Ties down a small gripper's servo and carries the pivot of its second jaw. Datum: servo centre in plan, top of its tabs z 0; y points to the rear.

- Servo case 23 x 11.5 mm, rising to z 3.5. Gear tower 11 mm across at x -6, to z 7; beside it a hump 5.5 mm wide, out to x 3.3 and as high. Tabs 32 mm long, holes 27.8 mm apart for 1.9 mm screws from below.
- A 19 mm horn turns about x -6, its disc from z 11 to 13, its hub from z 7.5. A screw 7 mm from its axis sticks out under the disc, down to z 10.
- Second jaw: 3 mm thick, underside at z 13.3, turning about x 10, y 0 on an M3 x 12 screw, 42 degrees of travel. Its gear teeth push the pivot sideways with up to 21 N.
- The base below holds the servo's case in a pocket, which takes its torque, and offers a hole for a 3 mm screw at x 2, y 11.6, level with z 0.
- The jaw must not rock, and its end play must stay adjustable.
- 200 a year, indoors; schools make their own spares.

Because the pivot must keep its distance from the servo's shaft, the cap fits round the servo case with 0.2 mm a side and carries the pivot itself. It is a PLA print, rim down and boss up, with supports only in the servo's pocket.

The block is 32 x 15.8 mm and 9.5 mm high, which leaves 1.5 mm under the horn's disc and 0.5 mm under the tip of its screw. An 8 mm boss lifts the jaw to its height. With 21 N at mid-jaw, 5.3 mm above the boss's root, the stress is 111 / 49 = 2.3 MPa. A cone at the root spreads it.

The lock nut is pressed into a slot from the back and can be reached at any time. Above and below it the hole is drilled to 3.0 mm, so the screw is guided over two lengths and can't lean in the nut alone.

Two small screws join cap and servo. A lug at the back takes the screw into the base.

The part in build123d (millimetres):

```python
"""Servo cap. x and y are the brief's; its z 0, the top of the servo's tabs, is z 30.5 here."""

from build123d import *

M3 = 3
M3_CLEAR = 3.4
NUT_AF = 5.5
NUT_GRIP = 5.4
LOCK_NUT_H = 4
FIT, LEAD_IN = 0.2, 0.4
PLATE_Z, PLATE_T = 11.5, 2
DECK = PLATE_Z + PLATE_T
PEDESTAL_L = 15.8
PEDESTAL_TOP = 29
LUG_X, LUG_Y, LUG_D, LUG_T = 2, 19.5, 8, 4
MICRO_L = 23
MICRO_W = 11.5
MICRO_H = 20.5
MICRO_TOWER_D = 11
MICRO_TAB_L, MICRO_TAB_T, MICRO_HOLES = 32, 1.5, 27.8
CAP_Z, CAP_TOP, PIVOT_BOSS_D, PIVOT_BOSS_ROOT = PEDESTAL_TOP + MICRO_TAB_T, 40, 8, 1.5
SMALL_SCREW_L = 6
SMALL_PILOT = 1.5
MODULE = 2
TEETH = 8
JAW_X = -6
JAW_Y = PEDESTAL_L / 2
JAW_Z = 43.5
FOLLOWER_X, FOLLOWER_Z = JAW_X + MODULE * TEETH, JAW_Z + 0.3
BOTTOM = (Align.CENTER, Align.CENTER, Align.MIN)


def funnel(at, width, height):
    """The lead-in of a rectangular mouth that opens along the z of the plane at."""
    return Solid.make_loft([at * Pos(0, 0, -LEAD_IN) * Wire.make_rect(width, height), at * Wire.make_rect(width + 2 * LEAD_IN, height + 2 * LEAD_IN)])


def hexagon(across_flats, rotation=0):
    with BuildSketch(mode=Mode.PRIVATE) as sketch:
        RegularPolygon(across_flats / 2, 6, major_radius=False, rotation=rotation)
    return sketch.sketch


def lug_outline():
    """Plan of the lug behind the servo cap, about its screw."""
    with BuildSketch(mode=Mode.PRIVATE) as outline:
        Circle(LUG_D / 2)
        Rectangle(LUG_D, LUG_Y - PEDESTAL_L, align=(Align.CENTER, Align.MAX))
    return outline.sketch


PIVOT_HOLE_L = FOLLOWER_Z - (DECK + MICRO_H + FIT)

with BuildPart() as cap:
    with Locations((0, 0, CAP_Z)):
        Box(MICRO_TAB_L, PEDESTAL_L, CAP_TOP - CAP_Z, align=BOTTOM)
        fillet(cap.edges().filter_by(Axis.Z), 0.6)
        Box(MICRO_L + 2 * FIT, MICRO_W + 2 * FIT, DECK + MICRO_H + FIT - CAP_Z, align=BOTTOM, mode=Mode.SUBTRACT)
        with GridLocations(MICRO_HOLES, 0, 2, 1):
            Cylinder(SMALL_PILOT / 2, SMALL_SCREW_L - MICRO_TAB_T + 0.55, align=BOTTOM, mode=Mode.SUBTRACT)
    # Lug for the screw into the base
    extrude(Pos(LUG_X, LUG_Y - JAW_Y, CAP_Z) * lug_outline(), LUG_T)
    with Locations((LUG_X, LUG_Y - JAW_Y, CAP_Z + LUG_T)):
        Hole(M3_CLEAR / 2)
    add(funnel(Plane((0, 0, CAP_Z), (1, 0, 0), (0, 0, -1)), MICRO_L + 2 * FIT, MICRO_W + 2 * FIT), mode=Mode.SUBTRACT)
    # Opening for the gear tower
    with BuildSketch(Plane.XY.offset(CAP_Z)):
        with Locations((JAW_X, 0)):
            Circle(MICRO_TOWER_D / 2 + FIT)
        SlotCenterToCenter(1, 5.5 + 2 * FIT)
    extrude(amount=CAP_TOP - CAP_Z, mode=Mode.SUBTRACT)
    # Pivot boss of the follower, with a hood behind it over the nut's slot
    with Locations((FOLLOWER_X, 0, CAP_TOP)):
        Cylinder(PIVOT_BOSS_D / 2, FOLLOWER_Z - CAP_TOP, align=BOTTOM)
        Cone(PIVOT_BOSS_D / 2 + PIVOT_BOSS_ROOT, PIVOT_BOSS_D / 2, PIVOT_BOSS_ROOT, align=BOTTOM)
        Box(PIVOT_BOSS_D + 2 * (PIVOT_BOSS_ROOT - FIT), PEDESTAL_L / 2, PIVOT_BOSS_ROOT, align=(Align.CENTER, Align.MIN, Align.MIN))
    # The lock nut is pressed in from the back, between floor and roof, until it seats on the pivot's axis
    with BuildSketch(Plane((FOLLOWER_X, 0, CAP_TOP))):
        add(hexagon(NUT_GRIP, 30))
        Rectangle(NUT_GRIP, PEDESTAL_L / 2, align=(Align.CENTER, Align.MIN))
        Polygon((NUT_GRIP / 2, NUT_AF / 2), (NUT_GRIP / 2 + LEAD_IN, PEDESTAL_L / 2), (-NUT_GRIP / 2 - LEAD_IN, PEDESTAL_L / 2), (-NUT_GRIP / 2, NUT_AF / 2), align=None)
    extrude(amount=-LOCK_NUT_H - FIT, mode=Mode.SUBTRACT)
    with Locations((FOLLOWER_X, 0, CAP_TOP)):  # two steps, by which the roof bridges round the hole
        Box(NUT_GRIP, M3, FIT, align=BOTTOM, mode=Mode.SUBTRACT)
        Box(M3, M3, 2 * FIT, align=BOTTOM, mode=Mode.SUBTRACT)
    # Drilled to the screw's size above and below the nut, so that the pivot doesn't rock
    with Locations((FOLLOWER_X, 0, FOLLOWER_Z)):
        CounterSinkHole(M3 / 2, M3 / 2 + 0.3, PIVOT_HOLE_L, counter_sink_angle=90)

result = cap.part
```
